Fitters reach the cable plugs inside a painting robot's upper arm through an opening. This part closes it and carries a paint pressure regulator.

- Opening: 70 × 130 mm with 15 mm corners, long side along the arm, in a flat cast aluminium face about 147 mm wide and 7 mm thick. The face may be tapped.
- A flat rubber gasket lies between.
- Regulator bracket: stands on the outside on a foot with two M4 holes, 22 mm apart across the arm, 6 mm from the opening's middle toward the elbow. Regulator 0.5 kg, with hoses that tug at it. It is taken off for cleaning, often.
- Purge air inside, 5 kPa above the booth.
- Paint mist and solvent wiping outside.
- Earth: the arm is earthed, and each metal cover on it must be earthed to it through one of its screws.

Needed: 150 a year.

The air pressure is a small load: 70 × 130 mm at 5 kPa is 46 N. The regulator decides the plate, because its two screws come out again and again and there is no access for nuts behind. The plate therefore has its own M4 threads, and it is steel, where threads outlast those in aluminium sheet. At 4 mm it gives more than five turns of thread and doesn't flex when the hoses pull.

DC01 sheet is laser-cut and then painted, all but the seat of one fixing screw. Paint and rubber would otherwise part the plate from the arm's earth, and a spark from it could light solvent vapour. That screw goes in dry, on a toothed washer that bites into the bare steel. The outline is 106 × 166 mm, which laps the opening by 18 mm all round and leaves the gasket a wide, even land. On the 147 mm face, about 20 mm remains on each side.

Six M4 screws hold it, three down each long side at 75 mm spacing, in 4.5 mm holes. They stand 10 mm outside the opening, so the gasket seals on both sides of each. The corners are rounded to 5 mm.

CAD program (build123d, mm):

```python
"""Service plate. The origin is the opening's middle, on the gasket's side; Y points to the shoulder, away from the elbow."""

from functools import cache
from math import radians, tan
from build123d import *

X, Y, Z = Vector(1, 0, 0), Vector(0, 1, 0), Vector(0, 0, 1)
SERVICE_WIDTH, SERVICE_LENGTH, SERVICE_AT, SERVICE_SCREWS = 106, 166, 302, (90, 150)
COVER_SHEET = 4
REGULATOR_AT = 250
CLEARANCE = {3: 3.4, 4: 4.5, 5: 5.5, 6: 6.6, 8: 9, 10: 11, 16: 17.5}
COUNTERBORE = {3: 6.5, 4: 8, 5: 9.5, 6: 11, 8: 15}


def facing(way, x=0, y=0, z=0, turn=0):
    """A place at x, y, z whose own Z points that way."""
    return Plane((x, y, z), x_dir=Y if abs(way.X) > 0.5 else X, z_dir=way).location * Rot(0, 0, turn)


def sunk(places, depth):
    return [place * Pos(0, 0, -depth) for place in places]


def polygon(points):
    return Face(Wire.make_polygon(points))


def spun(points):
    return Solid.revolve(polygon([(r, 0, z) for r, z in points]), 360, Axis.Z)


def placed(solid, places, mode):
    add([solid.moved(place) for place in (places if isinstance(places, list) else [places])], mode=mode)


def drilled(places, d, depth, point=False):
    placed(spun([(0, 0), (d / 2, 0), (d / 2, -depth), (0, -depth - point * d / 2 * tan(radians(20)))]), places, Mode.SUBTRACT)


def cleared(places, size, depth, head=0):
    """Clearance holes for that screw, with a counterbore as deep as head."""
    drilled(places, CLEARANCE[size], depth)
    if head:
        drilled(places, COUNTERBORE[size], head)


def oblong(length, width, corner, x=0, y=0):
    with BuildSketch() as sketch:
        with Locations((x, y)):
            RectangleRounded(length, width, corner)
    return sketch.sketch.face()


def prism(face, on, low, high, mode=Mode.ADD):
    placed(Solid.extrude(face.moved(Pos(0, 0, low)), Z * (high - low)), on, mode)


TOP = facing(Z)
SERVICE_HOLES = [Pos(i * SERVICE_SCREWS[0] / 2, j * SERVICE_SCREWS[1] / 2) for i in (-1, 1) for j in (-1, 0, 1)]
SERVICE_BRACKET = Pos(0, SERVICE_AT - REGULATOR_AT, COVER_SHEET) * Rot(0, 0, -90)
REGULATOR_FOOT_SCREWS = [Pos(58, side * 11) for side in (-1, 1)]


def within(frame, places):
    return [frame * place for place in places]


def lid(face, thick, screws, size):
    prism(face, TOP, 0, thick)
    cleared(sunk(screws, -thick), size, thick)


@cache
def make_service_plate():
    with BuildPart() as part:
        lid(oblong(SERVICE_WIDTH, SERVICE_LENGTH, 5), COVER_SHEET, SERVICE_HOLES, 4)
        drilled(within(SERVICE_BRACKET, REGULATOR_FOOT_SCREWS), 4, COVER_SHEET)
    return part.part


result = make_service_plate()
```
